The two spring-loaded halves of a wafer prealigner's shelves are to be spread by one ring that turns 50° about a vertical axis; heights are from the underside of its 40 x 50 x 6 bearing. Each half has a roller 7 mm in diameter and 3 mm wide, at heights 8.8 to 11.8, on opposite sides. The rollers' centres must go from 25 mm off the axis to 31 mm, against 1 to 2.5 N each, and stay there without torque. A gear with a 40 mm bore fits on from below, between heights -9 and 0, and has two radial M3 set screws at height -6.5; with the halves shut, these stand 35° and 125° clockwise from one of the rollers, seen from above. A fixed plate with a 48 mm hole lies at heights 6 to 8, and the halves' inner ends hang over the ring from 12.5. A 34 mm tube slides up and down through the middle. We need 300 a year.

The ring is a sleeve with a cam on top. It is turned from stainless 303, because the rollers run on a bare edge 3 mm wide, and the cam's outline and the screw flats are then milled.

The cam has two flats 21.5 mm from the axis and two rounds of 27.5 mm radius, so both rollers move 6 mm together. Its corners have an 8 mm radius. A roller reaches the round after 46°, and the last 4° are dwell, where the spring's force points at the axis and cannot turn the ring back.

The bore is 35.5 mm, which clears the sliding tube by 0.75 mm and leaves 3.75 mm of wall at the cam's flats. A 42.6 mm shoulder rests on the bearing's inner ring and passes through the fixed plate. Below the bearing, two flats 0.5 mm deep take the gear's set screws, so their burrs don't jam the gear.

CAD program (build123d, mm):

```python
"""Cam ring. A sleeve round the sliding tube; its two flats let the shelves' halves shut and its two rounds spread them. z = 0 at its lower end, 9 mm below the bearing's underside"""

import math
from build123d import *

SPREAD = 6
NECK_D = 34
SMALL_BEARING = (3, 7, 3)  # 683
CAM_NOSE_R = 8
CAM_FLAT = 0.5
ROLLER_Y, ROLLER_Z, ROLLER_D = 25, 146.3, SMALL_BEARING[1]
CAM_BEARING, CAM_BORE, CAM_W = (40, 50, 6), NECK_D + 1.5, 3  # 6708
CAM_BEARING_Z = 137.5
SECTOR_Z = 128.5
GEAR_W = 5
SPREAD_ANGLE = 190
SECTOR_SET_ANGLES = (135, 225)
RING_PRESS = 0.005
STANDING = (Align.CENTER, Align.CENTER, Align.MIN)
CUT = Mode.SUBTRACT


def swung(points, angle):
    c, s = math.cos(math.radians(angle)), math.sin(math.radians(angle))
    return [(x * c - y * s, x * s + y * c, *rest) for x, y, *rest in points]


def span(size):
    return -size / 2, size / 2


def outline(plane, corners):
    """A closed sketch through corners (a, b) or (a, b, radius)."""
    with BuildSketch(plane) as sketch:
        Polygon(*[c[:2] for c in corners], align=None)
        for a, b, *radius in corners:
            if radius:
                fillet(sketch.vertices().sort_by_distance((a, b, 0))[0], radius[0])
    return sketch.sketch


def slab(plane, corners, start, end, mode=Mode.ADD):
    extrude(outline(plane.offset(start), corners), end - start, dir=plane.z_dir, mode=mode)


def oblong(across, along, r=0):
    return [(across[i], along[k], r)[: 3 if r else 2] for i, k in ((0, 0), (1, 0), (1, 1), (0, 1))]


def turned(profile, mode=Mode.ADD):
    """A profile of (r, z) revolved about z."""
    revolve(outline(Plane.XZ, profile), Axis.Z, mode=mode)


def disc(d, start, end, at=(0, 0), mode=Mode.ADD):
    with Locations((*at, start)):
        Cylinder(d / 2, end - start, align=STANDING, mode=mode)


flat, seat, face = ROLLER_Y - ROLLER_D / 2, CAM_BEARING_Z - SECTOR_Z, ROLLER_Z - SECTOR_Z
r, shoulder = CAM_BEARING[0] / 2, seat + CAM_BEARING[2]
with BuildPart() as cam:
    with BuildSketch(Plane.XY.offset(face)) as lobes:
        Circle(flat + SPREAD)
        Rectangle(4 * flat, 2 * flat, mode=Mode.INTERSECT)
        fillet([v for v in lobes.vertices() if abs(v.Y) > 1], CAM_NOSE_R)
    extrude(amount=CAM_W)
    turned([(0, 0), (r - 0.5, 0), (r - 0.02, 0.5), (r - 0.02, seat - 1), (r + RING_PRESS / 2, seat), (r + RING_PRESS / 2, shoulder), (r + 1.3, shoulder), (r + 1.3, face), (0, face)])
    disc(CAM_BORE, 0, face + CAM_W, mode=CUT)
    for angle in SECTOR_SET_ANGLES:
        slab(Plane.XY, swung(oblong((r - CAM_FLAT, r + 1), span(r)), SPREAD_ANGLE + angle), 0, GEAR_W, CUT)  # flats for the set screws

result = cam.part
```
